- Collects burnt gas behind a gas fire and leads it to the chimney, without letting chimney draught pull on the flames.
- Datum: the chamber jacket's flat rear wall, 500 wide, the centre line and the hearth. The hood joins this wall gas-tight.
- Three flue tubes, 60 outside and 58 bore, come through the wall 325 high, at centre and 140 either side.
- A deflector 400 wide stands up to 25 off the wall, 302 to 395 high.
- Outlet spigot: 245 x 43 outside, centred 442 high, pointing rearward. Flanges bent outwards from its top and bottom, 1 mm inside radius, lie against the hood's inner face.
- The case's back panel is 52 behind the wall; the jacket's roof is 513 high.
- A thermal switch, two 2.9 mm tapping screws 24 apart, must stay in room air until gas spills.
- Gas up to about 300 °C.
- One a heater, 3,000 a year.

Leaving the bottom open is what uncouples the chimney: extra draught draws room air in there. The mouth is 408 x 51 mm, 208 cm², against 79 cm² for the three tubes. It lies 250 mm high, 45 mm below the tubes' lower edges.

The box is 410 wide, 240 high and 52 mm deep, which uses all the depth there is. It is 1 mm aluminised DC01, laser cut and folded, with 15 mm flanges at the sides and top for a continuous weld to the jacket. The closed upper corners are TIG welded, and the whole is painted with the chamber.

The spigot's window is 245.4 x 45 mm. The extra millimetre above and below clears the bends at the root of its flanges.

A tab 34 mm wide hangs 45 mm down from the left wall. It puts the switch 35 mm below the mouth, where room air cools it until gas spills.

The part in FreeCAD (millimetres):

```python
"""Draught hood. Open below, so that the chimney draws room air and doesn't pull on the flames.

Origin: on the centre line, at the jacket's rear wall and the hood's mouth, 250 above the hearth; y points to the rear.
"""

import FreeCAD as App
import Part
from FreeCAD import Vector

T, BEND_R, FLANGE = 1, 1, 15
SET = T + BEND_R  # from an outside corner to the flat
PILOT_HOLE = 2.2
CASE_D = 277
REAR_Y = CASE_D - T
JACKET_Y = 222
HOOD_X, HOOD_Z, HOOD_H = 205, 250, 240
SPIGOT = (245, 43)
SPIGOT_Z = 442
SWITCH_PITCH, SPILL_Y, SPILL_Z, SPILL_TAB = 24, 249, 215, (34, 45)
SIGNS = (-1, 1)


def extrude_profile(points, direction):
    """Extrude the closed outline through these points."""
    return Part.Face(Part.makePolygon(points + points[:1])).extrude(direction)


def round_bends(sheet, middles, radius):
    """Fillet the edges that have their middles at these points."""
    edges = [min(sheet.Edges, key=lambda e: e.CenterOfMass.distanceToPoint(Vector(*p))) for p in middles]
    return sheet.makeFillet(radius, edges)


deep, wide = REAR_Y - JACKET_Y - 2 * T, HOOD_X + FLANGE
inner_x = HOOD_X - T
side_h = HOOD_H - SET
flat_y, flat_w = (deep + T) / 2, deep - T - 2 * SET
spill_y = SPILL_Y - JACKET_Y - T

# back, sides and side flanges
sides = extrude_profile(
    [Vector(x, y, 0) for x, y in (
        (wide, T), (HOOD_X, T), (HOOD_X, deep), (-HOOD_X, deep), (-HOOD_X, T), (-wide, T),
        (-wide, 0), (-inner_x, 0), (-inner_x, deep - T), (inner_x, deep - T), (inner_x, 0), (wide, 0),
    )],
    Vector(0, 0, side_h),
)
sides = round_bends(sides, [(s * x, y, side_h / 2) for s in SIGNS for x, y in ((HOOD_X, deep), (inner_x, 0))], SET)
sides = round_bends(sides, [(s * x, y, side_h / 2) for s in SIGNS for x, y in ((inner_x, deep - T), (HOOD_X, T))], BEND_R)

# back, top and top flange
top = extrude_profile(
    [Vector(SET - HOOD_X, y, z) for y, z in (
        (deep, 0), (deep, HOOD_H), (T, HOOD_H), (T, HOOD_H + FLANGE),
        (0, HOOD_H + FLANGE), (0, HOOD_H - T), (deep - T, HOOD_H - T), (deep - T, 0),
    )],
    Vector(2 * (HOOD_X - SET), 0, 0),
)
top = round_bends(top, [(0, deep, HOOD_H), (0, 0, HOOD_H - T)], SET)
top = round_bends(top, [(0, deep - T, HOOD_H - T), (0, T, HOOD_H)], BEND_R)

hood = sides.fuse(top).fuse(
    Part.makeBox(2 * HOOD_X, flat_w, T, Vector(-HOOD_X, flat_y - flat_w / 2, HOOD_H - T))
)
for s in SIGNS:
    hood = hood.fuse(
        Part.makeBox(
            T, flat_w, HOOD_H - T - 0.3,
            Vector(s * (HOOD_X - T / 2) - T / 2, flat_y - flat_w / 2, 0),
        )
    )  # closed corners, which are TIG welded

hood = hood.fuse(
    Part.makeBox(T, *SPILL_TAB, Vector(-HOOD_X, spill_y - SPILL_TAB[0] / 2, -SPILL_TAB[1]))
)  # hangs the spill switch below the mouth, where room air cools it until the flue spills

spigot_w, spigot_h = SPIGOT[0] + 0.4, SPIGOT[1] + 2 * BEND_R
hood = hood.cut(
    Part.makeBox(
        spigot_w, 3 * T, spigot_h,
        Vector(-spigot_w / 2, deep - 1.5 * T, SPIGOT_Z - HOOD_Z - spigot_h / 2),
    )
)
for s in SIGNS:
    hood = hood.cut(
        Part.makeCylinder(
            PILOT_HOLE / 2, 12,
            Vector(-HOOD_X - 6, spill_y + s * SWITCH_PITCH / 2, SPILL_Z - HOOD_Z),
            Vector(1, 0, 0),
        )
    )

result = hood.removeSplitter()
Part.show(result)
```
